- Upper cover over a drone's electronics; also carries the front radar and two antennas.
- Datum: ground below the aircraft's middle; x forward, y sideways, z up.
- Lower cover: meets it on a plane that falls 9 degrees forward, through x = 512, z = 548, with a 2.4 mm rubber seal between.
- Screws: M4 into the frame at x = 324, y = ±100, z = 553; 4.2 mm tapping into the lower cover at x = 468, y = ±82, z = 557.
- Radar: flat base 102 mm across at x = 402, z = 628, with two M4 from below at y = ±14 and a plug through a 12 mm hole. About 0.5 kg with its cover.
- Antennas: 44 mm across, M12 stud, at x = 345, y = ±138, z = 628.
- A battery plug housing drops past the rear edge, out to x = 289 and y = ±45.
- Sun, rain, spray and hosing.
- 20,000 a year.

ASA keeps its strength in sunlight, and a moulding can carry every seat in one shell. The wall is 2.5 mm.

The hood parts on the sloping seam itself, so the sealing rim is the mould's own edge and comes out flat. The main sides lean in by at least 4 degrees and release freely.

The radar is the only real load: 0.5 kg, standing on the roof. There the shell thickens inward to 4 mm within a 126 mm circle, whose edge is bevelled. The shoulders slope away, so each antenna gets a round turret, 57 mm wide at its foot, that lifts it level with the roof for a clear view of the sky.

The four screws sit in wells that reach down to their seats, and narrow from about 12 mm at the mouth to 9.7 mm there. The shell stays closed round them, but they have no drain, and past a bare screw head the water that stands in a well would creep through the 4.6 mm hole in its floor into the electronics. So each screw has a rubber-faced sealing washer, at most 9 mm across, under its head. The flat bases of the radar and the antennas cover open holes too, and are bedded on a bead of neutral-cure silicone round those holes, which spares the plug's contacts. Whoever takes a radar or an antenna off has to lay a new bead. A notch at the rear edge, 100 mm wide, lets the battery's plug housing pass.

CAD program (CadQuery, mm):

```python
"""Nose hood."""

import math
import cadquery as cq

LEFT, RIGHT = 1, -1
SIDES = (LEFT, RIGHT)
BEAM_H = 58
BEAM_TOP_SCREWS = (28, 62, 100)
FRONT = dict(beam=(324, 524))
NOSE_WALL = 2.5
NOSE_TOP = 628
NOSE_HALF = 172
NOSE_REAR = 256
NOSE_FRONT = 512
SEAM_Z = 548
SEAM_SLOPE = 9
NOSE_SHOULDER, NOSE_CHEEK = (392, NOSE_HALF), (NOSE_FRONT, 80)
RADAR_X, RTK_AT, RTK_Z = 402, (345, 138), NOSE_TOP
NOSE_SCREW, RADAR_SEAT_T = (468, 82), 4

BEAM_X = FRONT["beam"][0]
BEAM_TOP = FRONT["beam"][1] + BEAM_H / 2


def posts(points, d, z0, z1, taper=0):
    """Round bosses or holes, d across at z0."""
    height = abs(z1 - z0)
    r0, r1 = d / 2, d / 2 - height * math.tan(math.radians(taper))
    up = cq.Vector(0, 0, 1 if z1 > z0 else -1)
    solids = []
    for x, y in points:
        at = cq.Vector(x, y, z0)
        solids.append(cq.Solid.makeCone(r0, r1, height, at, up) if taper else cq.Solid.makeCylinder(r0, height, at, up))
    return cq.Workplane(obj=cq.Compound.makeCompound(solids))


def facet(at, heading, rise):
    """A point and the outward direction of a plane through it, by heading from +x and rise."""
    h, r = math.radians(heading), math.radians(rise)
    return at, (math.cos(r) * math.cos(h), math.cos(r) * math.sin(h), math.sin(r))


def faceted(facets, radius, wall=0):
    """The body that lies behind all facets and their mirror images, with rounded edges; with a wall, the room inside it."""
    body = cq.Workplane().box(2000, 2000, 2000)
    for (x, y, z), (i, j, k) in facets:
        for side in SIDES if abs(j) > 1e-6 else (LEFT,):
            plane = cq.Plane((x, side * y, z), normal=(i, side * j, k))
            body = body.cut(cq.Workplane(plane).workplane(offset=-radius).rect(6000, 6000).extrude(3000))
    hollow = body.solids().val().shell([], radius - wall, kind="arc")
    outside = max(hollow.Shells(), key=lambda shell: shell.Area())
    return cq.Workplane(obj=cq.Solid.makeSolid(outside))


RADAR_SCREWS, RADAR_PORT = [(0, 14), (0, -14)], 12
CHEEK_HEADING = math.degrees(math.atan2(NOSE_CHEEK[0] - NOSE_SHOULDER[0], NOSE_SHOULDER[1] - NOSE_CHEEK[1]))


def seam_height(x):
    return SEAM_Z + (NOSE_FRONT - x) * math.tan(math.radians(SEAM_SLOPE))


def on_seam(x, y):
    return x, y, seam_height(x)


def both_sides(x, y):
    return [(x, y), (x, -y)]


def hood_body(wall=0):
    facets = [
        facet(on_seam(NOSE_REAR, 0), 180, 4),
        facet((NOSE_REAR, 0, NOSE_TOP - 20), 180, 50),
        facet(on_seam(*NOSE_SHOULDER), 90, 6),
        facet((0, NOSE_HALF - 3, NOSE_TOP - 36), 90, 48),
        facet(on_seam(*NOSE_CHEEK), CHEEK_HEADING, 8),
        facet((NOSE_CHEEK[0] - 6, NOSE_CHEEK[1], SEAM_Z + 31), CHEEK_HEADING, 40),
        facet(on_seam(NOSE_FRONT, 0), 0, 10),
        facet((NOSE_FRONT - 6, 0, SEAM_Z + 31), 0, 40),
        facet((0, 0, NOSE_TOP), 0, 90),
        facet((0, 0, SEAM_Z - 30), 0, -90),
    ]
    opening = cq.Sketch().rect(80 + 2 * wall, 100 + 2 * wall).vertices().fillet(8 + wall)
    connector = (
        cq.Workplane(cq.Plane((NOSE_REAR - 2, 0, NOSE_TOP + 1), (1, 0, 0), (0, 0, -1)))
        .placeSketch(opening)
        .extrude(NOSE_TOP + 1 - (SEAM_Z - 40), taper=2)
    )
    return (
        faceted(facets, 5, wall)
        .union(posts(both_sides(*RTK_AT), 60 - 2 * wall, SEAM_Z, RTK_Z - wall, 2))
        .cut(connector)  # the battery's connector drops past here
    )


WELL_FLOOR = seam_height(NOSE_SCREW[0]) + 2
HOOD_WELLS = [(both_sides(BEAM_X, BEAM_TOP_SCREWS[2]), BEAM_TOP), (both_sides(*NOSE_SCREW), WELL_FLOOR)]

slope = math.radians(SEAM_SLOPE)
SEAM = cq.Plane((NOSE_FRONT, 0, SEAM_Z), normal=(math.sin(slope), 0, math.cos(slope)))
below_seam = cq.Workplane(SEAM).rect(2000, 2000).extrude(-1000)

hood = hood_body().cut(below_seam).cut(hood_body(NOSE_WALL))
mid_wall = hood_body(NOSE_WALL / 2)
for wells, floor in HOOD_WELLS:
    hood = (
        hood.union(mid_wall.intersect(posts(wells, 17, NOSE_TOP + 5, floor, 1)))
        .cut(posts(wells, 12.4, NOSE_TOP + 5, floor + NOSE_WALL, 1))
        .cut(posts(wells, 4.6, floor, floor + NOSE_WALL))  # sealed by a rubber-faced washer under the screw's head
    )
hood = (
    hood.union(posts([(RADAR_X - 6, 0)], 126, NOSE_TOP - 2, NOSE_TOP - RADAR_SEAT_T, 70))
    .cut(posts([(RADAR_X + x, y) for x, y in RADAR_SCREWS], 4.6, NOSE_TOP - RADAR_SEAT_T, NOSE_TOP, 0.7))
    .cut(posts([(RADAR_X, 0)], RADAR_PORT + 0.1, NOSE_TOP - RADAR_SEAT_T, NOSE_TOP, 0.7))
    .cut(posts(both_sides(*RTK_AT), 12.4, RTK_Z - NOSE_WALL, RTK_Z))  # sealed, like the radar's holes, by silicone under the base
)

result = hood
```
